This little holder carries the lower antenna at a quadcopter's tail. Everything is on one axis; datum is the shoulder it butts against, positive outward.

On the inner side it goes over a rubbery spigot, 7 mm in diameter and 7 mm long. A barb 0.35 mm high stands on the spigot 4.5 mm from the shoulder, its steep side facing the shoulder. The holder should snap on by hand and stay on in a crash.

On the outer side it holds a 3 g antenna, 13.2 mm in diameter and 15 mm long, whose base sits 10.5 mm from the shoulder. The antenna must push in without glue. Its lead, with a 3.6 mm plug on the end, is threaded through first. Part of the cap should stay bare, to pull it out by. 400 a year.

Both ends hold by stretch, which calls for TPU. The shape is round throughout, so the mould parts along the axis, with a core from each end.

The socket is 6.9 mm in bore, slightly tight on the 7 mm spigot. A groove inside takes the barb, and rubber this soft can be stripped off the core that forms it. The stalk is 9.4 mm across at the shoulder and has begun to widen beside the groove, so 1.0 mm of wall is left outside it.

Beyond the socket a short 4.6 mm bore lets the plug through, and its end forms the floor for the antenna. The stalk then flares into a cup 17.3 mm across. The cup's seat is 12.9 mm, 0.3 mm under the antenna, and it covers 11 mm of the cap. The last 4 mm stand out for the fingers.

The model, in CadQuery:

```python
"""Lower stalk. z runs outward along the axis; the shoulder is at z = 15."""

from math import radians, tan
import cadquery as cq

DRAFT = 0.6
STALK_D, STALK_BORE, CUP_D, CUP_FLOOR, CUP_TOP, CUP_GRIP = 9.4, 4.6, 17.4, 25.5, 36.5, 0.3  # CUP_GRIP: the cup is so much smaller than the antenna
SPIGOT_D = 7
SPIGOT_FROM = 15
SPIGOT_TO = 22
BARB_AT = 19.5
BARB = 0.35
ANTENNA_D = 13.2
SLOPE = tan(radians(DRAFT))


def turned(points):
    """A half section (radius, height, corner radius) in the XZ plane, to revolve about z."""
    spots = [p[:2] for p in points]
    sketch = cq.Sketch().polygon(spots + spots[:1])
    for x, y, r in [p for p in points if len(p) == 3]:
        sketch = sketch.vertices(cq.selectors.NearestToPointSelector((x, y, 0))).fillet(r).reset()
    return cq.Workplane("XZ").placeSketch(sketch)


def stalk_section(start):
    """The half section of a stalk's outside."""
    r, cup = STALK_D / 2, CUP_D / 2
    return turned([(0, start), (r, start), (r, CUP_FLOOR - 5.5, 6), (cup, CUP_FLOOR + 0.5, 7), (cup - 0.2, CUP_TOP, 1.2), (0, CUP_TOP)])


def stalk_core(start, beyond=1):
    """The half section of its inside: the lead's bore, and the cup that grips the antenna."""
    bore, seat = STALK_BORE / 2, (ANTENNA_D - CUP_GRIP) / 2
    mouth = [(seat + SLOPE * (CUP_TOP - CUP_FLOOR), CUP_TOP - 0.6), (seat + 0.5, CUP_TOP), (seat + 0.5 + SLOPE * beyond, CUP_TOP + beyond), (0, CUP_TOP + beyond)]
    return turned([(0, start), (bore, start), (bore + SLOPE * (CUP_FLOOR - start), CUP_FLOOR), (seat, CUP_FLOOR), *mouth])


def stalk_socket(beyond=1):
    """The half section of the lower stalk's socket, which stretches over the spigot and its barb."""
    r = SPIGOT_D / 2 - 0.05
    return turned([(0, SPIGOT_FROM - beyond), (r + 0.3 + SLOPE * beyond, SPIGOT_FROM - beyond), (r + 0.3, SPIGOT_FROM), (r, SPIGOT_FROM + 0.5), (r, BARB_AT - 0.4), (r + BARB, BARB_AT - 0.05),
                   (r + BARB, BARB_AT + 0.3), (r - 0.15, SPIGOT_TO + 0.2), (0, SPIGOT_TO + 0.2)])


stalk = (
    stalk_section(SPIGOT_FROM).revolve(360, (0, 0, 0), (0, 1, 0))
    .cut(stalk_core(SPIGOT_TO).revolve(360, (0, 0, 0), (0, 1, 0)))
    .cut(stalk_socket().revolve(360, (0, 0, 0), (0, 1, 0)))
)

result = stalk
```
